Six arms of a heavy-lift drone meet at this piece, which also houses the power distribution.

Datum: the centre of its foot; bearings anticlockwise from above.

- Arms: titanium grade 2 tubes of 80 mm, every 60° from 0°, axes 50 mm up, welded on.
- At full thrust each arm brings a bending moment of 1.9 kN m that lifts its outer end. All six act together, with no net vertical force.
- A round insulating carrier, 236 mm across, drops in from above.
- A deck lies 100 mm above the foot; a 4 mm floor plate is welded below.
- An 18 mm cable enters from each arm's centre, through a grommet for a 25 mm hole.
- Grommets for 20 mm holes: at 270°, 36 and 80 mm up; at 150°, 38 and 64; at 90°, 54 and 82.

We build 40 a year.

Since the arms bring moments and no net force, the piece works as a ring whose section is being turned over. The moment in that section is greatest midway between two arms: 1.9 / (2 sin 30°) = 1.9 kN m. Height resists it best, so I use all 100 mm under the deck, which also leaves 10 mm above and below each 80 mm arm for the weld.

With an 8 mm wall the section modulus is 13.3 cm³ and the stress 143 MPa. The weakest section passes through the two holes at 90°. There it would reach 280 MPa, above titanium grade 2's yield of 275, so the welded floor has to help. The edges of the holes see more and need a strain-gauge test.

A 260 mm outside diameter leaves a 244 mm bore, 4 mm clear all round the carrier. The arms also keep gaps of about 55 mm between them at the wall, where the 20 mm holes fit.

The ring is a sawn slice of tube, drilled in a jig.

The model, in CadQuery:

```python
"""Hub."""

import math
import cadquery as cq

ARMS = 6
BEARINGS = [360 / ARMS * k for k in range(ARMS)]
HUB = (260, 8)
HUB_H = 100
HUB_INNER_R = HUB[0] / 2 - HUB[1]
FEEDS = (270, 150)  # the bearings at which the battery's and the rectifier's cables enter the hub
HUB_GLANDS = [(FEEDS[0], 36), (FEEDS[0], 80), (FEEDS[1], 38), (FEEDS[1], 64), (90, 54), (90, 82)]  # bearing and height: plus and minus of each feed, then the signals
GROMMET = (20, 15, 25, 2, 3)
HUB_GROMMET = (*GROMMET[:4], HUB[1])
PORT_GROMMET = (25, 19, 31, 2, HUB[1])


def facing(at, way):
    """A plane whose normal points along way: out of the face that a hole or screw enters."""
    return cq.Plane(origin=at, xDir=(0, 0, 1), normal=way)


def polar(r, bearing, z=0):
    return (r * math.cos(math.radians(bearing)), r * math.sin(math.radians(bearing)), z)


def drill(body, place, d, depth):
    return body.cut(cq.Workplane(place).circle(d / 2).extrude(-depth))


def hub_holes():
    ports = [(facing(polar(HUB[0] / 2, b, HUB_H / 2), polar(1, b)), PORT_GROMMET[0]) for b in BEARINGS]
    return ports + [(facing(polar(HUB[0] / 2, b, z), polar(1, b)), HUB_GROMMET[0]) for b, z in HUB_GLANDS]


part = cq.Workplane("XY").circle(HUB[0] / 2).circle(HUB_INNER_R).extrude(HUB_H)
for place, d in hub_holes():
    part = drill(part, place, d, 10)

result = part
```
